We need an intermediate gear for a compact 48:1 gearbox, giving two steps of 2:1 between a 15-tooth pinion and a 30-tooth output gear. Both mates are of module 0.5 and share an axis 11.25 mm from this gear's fixed 2 mm steel pin; their profile shifts are +0.25 and −0.25. Along the pin, the 15-tooth pinion reaches from z = 0.9 to 5.3 mm and the output gear from 5.4 to 7.6. The housing's floor is at z = 7.9, a crown gear ends at z = 1.3, and a motor pinion passes beside the pin up to z = 2.9. The gear turns at 400 rpm and carries 40 N mm when the motor stalls. The yearly need is 8,000.

Each 2:1 step pairs 15 teeth with 30, so this gear has a 30-tooth wheel and a 15-tooth pinion in one acetal moulding. Shifts of −0.25 and +0.25 answer those of the mates and keep the 11.25 mm centre distance.

The wheel lies from z = 3.5 to 4.9: 0.6 mm above the motor pinion and 0.5 mm below the output gear. The pinion runs up to z = 7.8 and covers the output gear's full width. At stall its teeth carry 40/3.75 = 10.7 N over 2.2 mm, about 28 MPa with a form factor of 0.35.

With nothing under it, the wheel could slide down the pin onto the motor pinion. A 3.8 mm hub therefore reaches down to z = 1.4, just above the crown gear's end. It also lengthens the bore's bearing from 3.7 to 5.8 mm. With 0.08 mm of play, the tilt at the rim drops from 0.17 to 0.11 mm. The gate at the upper end is countersunk away, clear of the thrust face.

The part in build123d (millimetres):

```python
"""Third gear."""

import math
from build123d import *

PIN_D = 2
RUN = 0.1
GEAR_PLAY = 0.08
MODULE, PRESSURE, BACKLASH = 0.5, 20, 0.09
PINION = 9
SECOND = 36
SMALL = 15
LARGE = 30
SHIFT = {PINION: 0.4, SECOND: -0.4, SMALL: 0.25, LARGE: -0.25}
CROWN_Z = (-5.2, -3.05, -2, 1.3)  # back, tooth root, tooth tip, end of its pinion
THIRD_Z, THIRD_HUB = (3.5, 4.9, 7.8), 3.8
GATE_SINK = 0.6  # the countersink that cuts a gear's ring gate away under its thrust face
DRAFT = 1
SIDES = (-1, 1)


def level(z):
    return Plane.XY.offset(z)


def polar(radius, angle):
    return radius * math.cos(angle), radius * math.sin(angle)


def turned(*points):
    """A body of revolution about z from its (radius, z) corners."""
    with BuildPart() as body:
        with BuildSketch(Plane.XZ):
            Polygon(*points, align=None)
        revolve(axis=Axis.Z)
    return body.part


def post(diameter, z0, z1, draft=0.0):
    """A round post of that diameter at z0, which narrows toward z1 by the draft."""
    end = diameter / 2 - abs(z1 - z0) * math.tan(math.radians(draft))
    return turned((0, z0), (diameter / 2, z0), (end, z1), (0, z1))


def gear_face(teeth, turn=0.0):
    """Involute teeth, the first at that angle."""
    shift, angle = SHIFT[teeth], math.radians(PRESSURE)
    pitch = MODULE * teeth / 2
    base, root, tip = pitch * math.cos(angle), pitch - MODULE * (1.25 - shift), pitch + MODULE * (shift + (0.9 if teeth == PINION else 1))

    def half(radius):
        roll = math.acos(min(base / radius, 1))
        thick = (math.pi / 2 + 2 * shift * math.tan(angle)) / teeth - BACKLASH / (4 * pitch)
        return thick + math.tan(angle) - angle - math.tan(roll) + roll

    with BuildSketch() as face:
        with BuildLine():
            for k in range(teeth):
                middle = math.radians(turn) + 2 * math.pi * k / teeth
                for s in SIDES:
                    flank = [polar(r, middle + s * half(r)) for r in (root, base, (base + tip) / 2, tip)]
                    Line(*flank[:2])
                    ThreePointArc(*flank[1:])
                Line(polar(tip, middle - half(tip)), polar(tip, middle + half(tip)))
                Line(polar(root, middle + half(root)), polar(root, middle + 2 * math.pi / teeth - half(root)))
        make_face()
    return face.sketch


def gate_sink(axle, end, way):
    """The countersink in the bore's mouth at that end, which looks along way."""
    return post(axle + GEAR_PLAY + 2 * GATE_SINK, end, end - way * GATE_SINK, 45)


teeth = LARGE
levels = THIRD_Z
turn = 0
axle = PIN_D
hub_end = CROWN_Z[3] + RUN

back, face, end = levels
with BuildPart() as gear:
    extrude(level(back) * gear_face(teeth), face - back)
    extrude(level(face) * gear_face(SMALL, turn), end - face)
    if hub_end:  # lengthens the bore, so that the gear cocks less
        add(post(THIRD_HUB, back, hub_end, DRAFT))
    Hole((axle + GEAR_PLAY) / 2)
    add(gate_sink(axle, end, 1), mode=Mode.SUBTRACT)

result = gear.part
```
